A robot vacuum's main roller has two soft blades between its rows of bristles. They wipe fine dust off hard floors and throw it into the suction mouth.
- The roller's core is 19.2 mm across and can be grooved to suit the blade. At one end, from 65 mm off its middle, it has a neck of 16.6 mm. It is hollow, so nothing may come closer than 6 mm to its axis.
- The axis is 19.3 mm above the floor; the housing behind has a radius of 20.5 mm.
- The mouth is 144 mm wide.
- 1,200 rpm, on hard floor and carpet, with grit and some damp.
- The blades mustn't drum on the floor.
- Quantity: 120,000 a year.

Wiping asks for a flexible edge that just reaches the floor's dust without loading the motor. A blade of 19.0 mm radius would end 0.3 mm above a flat floor and pass over fine dust, most of which is under 0.1 mm. This one has a radius of 19.8 mm. It reaches 0.5 mm past the floor's level, so that it wipes and bends at only about 1 N, and stays 0.7 mm clear of the housing.

A straight blade would pass the floor along its whole length at once, 40 times a second with two of them, and drum. This one is a shallow V, 134 mm long, with its middle 7 mm out of line with its ends. That spreads each pass over about 20 degrees of turn.

EPDM stands grit and damp. The blade is pressed standing on its root, and 1 degree of draft thins it from 1.5 mm to about 1 mm at the tip, which softens the edge, though the blade still bends most where it leaves the core. The root starts 6.5 mm from the axis, so 3.1 mm sits in the core's groove and is glued where the V crosses the core's crown, 2.4 mm at its middle and ends, and about 1 mm over the last 2 mm, on the neck. Spinning pulls on it with only about 0.5 N.

The model, in build123d:

```python
"""Roller blade. The x axis is the roller's axis, and z points outward to the blade's tip."""

from build123d import *

DRAFT = 0.6
ROLLER_Z = 19.3
TIP_R = ROLLER_Z + 0.5  # past the floor's level, so that the edge wipes
CORE_X = (-71.5, 69)
BLADE_T, BLADE_X, BLADE_SWEEP, BLADE_ROOT = 1.5, 67, 3.5, 6.5


def disc(d, x=0, y=0):
    return Face(Wire.make_circle(d / 2, Plane((x, y, 0))))


def poly(points, r=0):
    area = sum(a[0] * b[1] - b[0] * a[1] for a, b in zip(points, [*points[1:], points[0]]))
    face = Face(Wire.make_polygon(points if area > 0 else points[::-1]))
    return face.fillet_2d(r, face.vertices()) if r else face


def straight(outline, z0, z1):
    return Solid.extrude(Pos(0, 0, z0) * outline.face(), (0, 0, z1 - z0))


def drafted(outline, z0, z1, angle=DRAFT):
    """An extrusion that has the outline at z0 and narrows toward z1."""
    solid = straight(outline, z0, z1)
    walls = [f for f in solid.faces() if abs(f.normal_at().Z) < 0.5]
    return solid.draft(walls, Plane((0, 0, z0), z_dir=(0, 0, z1 - z0)), angle)


def along_x(outline, x0, x1):
    """An extrusion of a (y, z) outline."""
    return Plane.YZ * straight(outline, x0, x1)


def keep(solid):
    add(solid, mode=Mode.INTERSECT)


def blade_outline():
    """A chevron whose middle points toward +y."""
    line = [(-BLADE_X, -BLADE_SWEEP), (0, BLADE_SWEEP), (BLADE_X, -BLADE_SWEEP)]
    return poly([*((x, y - BLADE_T / 2) for x, y in line), *((x, y + BLADE_T / 2) for x, y in line[::-1])])


with BuildPart() as blade:
    add(drafted(blade_outline(), BLADE_ROOT, TIP_R + 0.3, 1))
    keep(along_x(disc(2 * TIP_R), *CORE_X))

result = blade.part
```
